- The frame of a two-finger claw, one a year. It carries everything else in the claw.
- Datum: x forward from the wrist's face, y from the claw's middle line.
- Wrist: a bracket above and one below, up to x 11 mm and 18 mm wide, with M3 screws at (7.5, ±5).
- Servo below: its output axis is at (26, −14.25), with a round 9 mm hub passing up through the base. M3 fixings at x 21 and 31, y −0.25 and −48.25.
- Pivots, M3: (26, 14.25) for a toothed lever, (47, ±5) for two links.
- The lever meshes with another on the servo's hub. Their centre distance, 28.5 mm, must be held closely. The teeth have a 20° pressure angle and 0.3 mm of backlash; the levers' own fixings have up to 0.18 mm of play.
- Loads: 1.08 N m from the servo; 6.4 N up or down at the fingertips, x 112 mm.

Every fixing lies in one plane, so the base is a flat plate. I choose 2 mm 5052-H32.

The section that counts is at the wrist screws, with at least 18 − 2 × 3.2 = 11.6 mm of metal. The fingertip load gives 6.4 × 104.5 = 670 N mm on 7.7 mm³, or 87 MPa at most, even if the brackets gave no help. The outline widens from there to the servo, and toward the nose the bending falls off.

The centre distance can't rest on the servo's screws, which have clearance. The hub therefore runs in a 9.1 mm hole reamed in a jig, and that hole sets the servo's axis relative to the hole for the lever's pivot. The servo is centred by its hub first and screwed down after. Some play remains: 0.05 mm at the hub, 0.1 mm at the pivot's screw in its 3.2 mm hole and 0.18 mm in the levers' fixings, 0.33 mm in all. At worst it takes 2 × 0.33 × tan 20° = 0.24 mm of the 0.3 mm backlash, so the teeth don't bind.

An arm 19 mm wide runs out to the far servo screws and leaves 2.9 mm outside their holes. A 10 × 22 mm window lightens it. The nose ends 4.5 mm beyond the link pivots. All other fixings are plain 3.2 mm holes, cut by the laser with the outline.

CAD program (OpenSCAD, mm):

```openscad
// Claw base.

$fn = 96;

M3_CLOSE = 3.2;
SHEET_T = 2;
SERVO_W = 20;
SERVO_MID = 10;
FLANGE_PITCH = 48;
FLANGE_ACROSS = 10;
HORN_HUB_D = 9;
MODULE = 1.5;
TEETH = 19;
GEAR_X = 26;
GEAR_Y = MODULE * TEETH / 2;
IDLER_X = 47;
IDLER_Y = 5;
HORN_PILOT = HORN_HUB_D + 0.1;  // the horn's hub runs in the base plate, which sets the sectors' centre distance
WRIST_W = 18;
WRIST_SCREW_X = 7.5;
WRIST_SCREW_Y = 5;
CORNER_R = 2.5;
eps = 0.01;

function corners(x, y) = [[-x, -y], [x, -y], [x, y], [-x, y]];

FLANGE_HOLES = [for (p = corners(FLANGE_PITCH / 2, FLANGE_ACROSS / 2)) [SERVO_MID + p[0], p[1]]];
CLAW_SERVO_HOLES = [for (p = FLANGE_HOLES) [GEAR_X + p[1], -GEAR_Y - p[0]]];
WRIST_SCREWS = [[WRIST_SCREW_X, -WRIST_SCREW_Y], [WRIST_SCREW_X, WRIST_SCREW_Y]];
BASE_PIVOTS = [[GEAR_X, GEAR_Y], [IDLER_X, IDLER_Y], [IDLER_X, -IDLER_Y]];

// Rounds outer and inner corners alike
module round_corners(r) {
    offset(r = r) offset(delta = -r)
        offset(r = -r) offset(delta = r)
            children();
}

module outline() {
    rear = WRIST_W / 2;
    front = IDLER_X + 4.5;
    nose = IDLER_Y + 4.5;
    arm = SERVO_W / 2 - 0.5;
    end = -GEAR_Y - SERVO_MID - FLANGE_PITCH / 2 - 4.5;
    tail = 2 * CORNER_R;  // runs past the rear edge, which is cut square

    difference() {
        round_corners(CORNER_R)
            polygon([
                [-tail, -rear], [6, -rear],
                [GEAR_X - arm, -GEAR_Y - 4], [GEAR_X - arm, end],
                [GEAR_X + arm, end], [GEAR_X + arm, -GEAR_Y - 2],
                [IDLER_X - 3, -nose], [front, -nose],
                [front, nose], [IDLER_X - 3, nose],
                [GEAR_X + 4, GEAR_Y + 6], [GEAR_X - 5, GEAR_Y + 6],
                [6, rear], [-tail, rear]
            ]);
        translate([-tail - 1, -rear - 1])
            square([tail + 1, 2 * rear + 2]);
    }
}

module claw_base() {
    difference() {
        translate([0, 0, -SHEET_T / 2])
            linear_extrude(SHEET_T)
                outline();

        translate([0, 0, -SHEET_T / 2 - eps])
            linear_extrude(SHEET_T + 2 * eps) {
                translate([GEAR_X, -GEAR_Y])
                    circle(d = HORN_PILOT);
                translate([GEAR_X, -GEAR_Y - 18])
                    offset(r = 2)
                        square([10 - 4, 22 - 4], center = true);
                for (p = concat(CLAW_SERVO_HOLES, WRIST_SCREWS, BASE_PIVOTS))
                    translate(p)
                        circle(d = M3_CLOSE);
                translate([14.5, 0])
                    circle(2);
                translate([39.5, 0])
                    circle(3.75);
            }
    }
}

claw_base();
```
